- Extends a driven sprocket's axis outward, so that a second bearing can support it.
- Datum: the outer face of the sprocket's hub; outward is positive.
- Hub: 22 mm bore. The drive shaft ends 6 mm inside it, with an M8 thread on the axis.
- Bearing: sealed, 20 mm bore, 14 wide, from +5 to +19. Its inner ring turns with the sprocket and must not creep.
- A fixed plate stands at +21.
- An M8 cap screw with a pair of 13.5 mm wedge-lock washers, 2.5 thick, holds everything to the shaft.
- Load: up to 1,200 N across the axis, turning at 102 rpm.
- Mud and water outside the seals.
- Two a machine, 1,000 a year.

It is a round part whose pilot and journal must share one axis, so it is turned from bar. The stress is low: 1,200 N acting 7 mm from the step bends the hollow journal with 8.4 Nm, about 14 MPa. Free-cutting steel is enough and machines quickly.

A pilot of 21.94 mm enters the sprocket's bore by 5 mm and centres the stub, 1 mm short of the shaft's end. The screw therefore clamps the 34 mm flange against the hub and doesn't bottom on the shaft.

A 26 mm collar, 2 mm high, touches only the bearing's inner ring. The journal is 20.01 mm, a light press fit, because the load travels round the turning ring and would make a loose one creep.

The journal is bored 14 mm, down to 7 mm above the hub. The washers and the screw's head sink into it and end 0.5 mm below the stub's end, which itself stays 3 mm clear of the plate.

The part in FreeCAD (millimetres):

```python
"""Sprocket stub."""

import FreeCAD as App
import Part
from FreeCAD import Vector

CLEAR = {3: 3.4, 4: 4.5, 5: 5.5, 6: 6.6, 8: 9, 10: 11, 12: 13}  # clearance holes, ISO 273
BEARING_BORE = 20
BEARING_W = 14
STUB_D = BEARING_BORE + 0.01
COLLAR_D = 26
DRIVE_SHAFT_D = 22
STUB_FLANGE_D = 34
STUB_FLANGE = 3
STUB_STEP = 2
STUB_PILOT = 5
STUB_SEAT = 7
STUB_BORE = 14


def drilled(size):
    return CLEAR[size] / 2


STUB_L = STUB_FLANGE + STUB_STEP + BEARING_W - 1


def stub_profile():
    """Outside, from the pilot in the sprocket to the journal's end."""
    pilot, step = DRIVE_SHAFT_D / 2 - 0.03, STUB_FLANGE + STUB_STEP
    return [(pilot - 0.5, -STUB_PILOT), (pilot, 0.5 - STUB_PILOT), (pilot, 0), (STUB_FLANGE_D / 2, 0), (STUB_FLANGE_D / 2, STUB_FLANGE), (COLLAR_D / 2, STUB_FLANGE), (COLLAR_D / 2, step),
            (STUB_D / 2, step), (STUB_D / 2, STUB_L - 1), (STUB_D / 2 - 1, STUB_L)]


profile = [*stub_profile(), (STUB_BORE / 2, STUB_L), (STUB_BORE / 2, STUB_SEAT), (drilled(8), STUB_SEAT), (drilled(8), -STUB_PILOT)]

points = [Vector(x, 0, z) for x, z in profile]
face = Part.Face(Part.makePolygon(points + points[:1]))

result = face.revolve(Vector(0, 0, 0), Vector(0, 0, 1), 360)
Part.show(result)
```
